Our plug-in unit takes its current from busbars through pairs of jaws that push over each bar. Design one jaw; two identical ones face each other.

Distances run from the insulating board that the stab passes through.
- Tongue: copper, 40 mm wide and 5 mm thick, 24 mm long. The jaws lie on its two faces, held by two M6 bolts 12 mm out and 10 mm to each side of the middle.
- Bar: 6 mm thick, in line with the tongue, its front edge 47 mm out.
- Backing: a steel leaf spring, 40 mm wide and 1 mm thick, lies on each jaw under the same bolts, whose washers reach 19 mm out. It touches the jaw's back about 64 mm out, and presses there once a bar spreads the jaw.

A pair carries 400 A continuously. Each jaw should yield about 0.5 mm to grip the bar, and must find it from 3 mm off line. Fitters plug and unplug by hand. We need 3,200 a year.

Contact should fall on one known line, under the backing spring, so the jaw is bent to touch the bar only at a crown 68 mm out. That is 21 mm past the bar's edge. Between tongue and crown it bows outward, clear of the bar.

Unplugged, two crowns rest 5 mm apart, so a 6 mm bar spreads each jaw by 0.5 mm. Beyond the crown the end flares to a mouth about 13.5 mm wide, which finds a bar up to 3.7 mm off line.

The jaw is ETP copper, 40 × 2 mm. Past the bolts, a pair carries 400 / (2 × 40 × 2) = 2.5 A/mm², which so short a strip bears easily. Warm copper slowly loses its spring, so the grip should come from the steel behind it. Bent 0.5 mm beyond the washers, a 3 mm jaw would give 3 × 115,000 × 90 × 0.5 / 49³ = 132 N, and the brief's 1 mm leaf only 3 × 206,000 × 3.33 × 0.5 / 45³ = 11 N. So the jaw is 2 mm thick and gives 39 N, and we ask the leaf's designer for a leaf 2 mm thick, which gives 90 N, with its face toward the jaw unchanged. Plugging in then takes no more push than with a 3 mm jaw and a 1 mm leaf. No jaws should be made until the thicker leaf is agreed: with the 1 mm leaf, this jaw would grip with only 39 + 11 = 50 N. Two 6.6 mm holes take the bolts.

Laser cutting and a brake suit 3,200 a year without a press tool. Silver plating keeps the contact resistance low.

The model, in FreeCAD:

```python
"""Stab jaw."""

import FreeCAD as App
import Part
from FreeCAD import Vector

PLAY = 0.2
JAW_T = 2  # thin, so that most of the grip comes from the steel leaf behind it
STAB_W = 40
STAB_LEN = 68
STAB_BOLT_X = 10
STAB_BOLT_Y = 12
STAB_ROOT = 24


def bent(t, *points, r=None):
    """Section of bent sheet about a middle line; the inner radius is t unless given."""
    points = [Vector(0, y, z) for y, z in points]
    lefts = [Vector(1, 0, 0).cross(b - a).normalize() for a, b in zip(points, points[1:])]
    middle_r = (r or t) + t / 2

    def outline(offset):
        """One face of the sheet, offset to the left of the middle line."""
        edges = []
        start = points[0] + lefts[0] * offset
        for p, a, b in zip(points[1:-1], lefts, lefts[1:]):
            turn = middle_r if a.cross(b).x > 0 else -middle_r
            centre = p + (a + b) * (turn / (1 + a.dot(b)))
            radius = turn - offset  # negative where the bend turns right
            first = centre - a * radius
            mid = centre - (a + b).normalize() * radius
            last = centre - b * radius
            edges.append(Part.LineSegment(start, first).toShape())
            edges.append(Part.Arc(first, mid, last).toShape())
            start = last
        end = points[-1] + lefts[-1] * offset
        edges.append(Part.LineSegment(start, end).toShape())
        return edges

    near_end, far_end = [
        Part.LineSegment(p - left * (t / 2), p + left * (t / 2)).toShape()
        for p, left in ((points[0], lefts[0]), (points[-1], lefts[-1]))
    ]
    edges = outline(-t / 2) + [far_end] + outline(t / 2)[::-1] + [near_end]
    return Part.Face(Part.Wire(edges))


# bowed clear of the 6 mm busbar, which it grips at its crown; the crowns rest 5 apart
section = bent(JAW_T, (PLAY, 1), (STAB_ROOT + 2, 1), (42, 4.5), (STAB_LEN, 0.95), (STAB_LEN + 16, 5.2))
jaw = section.translated(Vector(-STAB_W / 2, 0, 0)).extrude(Vector(STAB_W, 0, 0))
holes = [
    Part.makeCylinder(6.6 / 2, JAW_T + 2, Vector(x, STAB_BOLT_Y, -1))
    for x in (-STAB_BOLT_X, STAB_BOLT_X)
]

result = jaw.cut(holes)
Part.show(result)
```
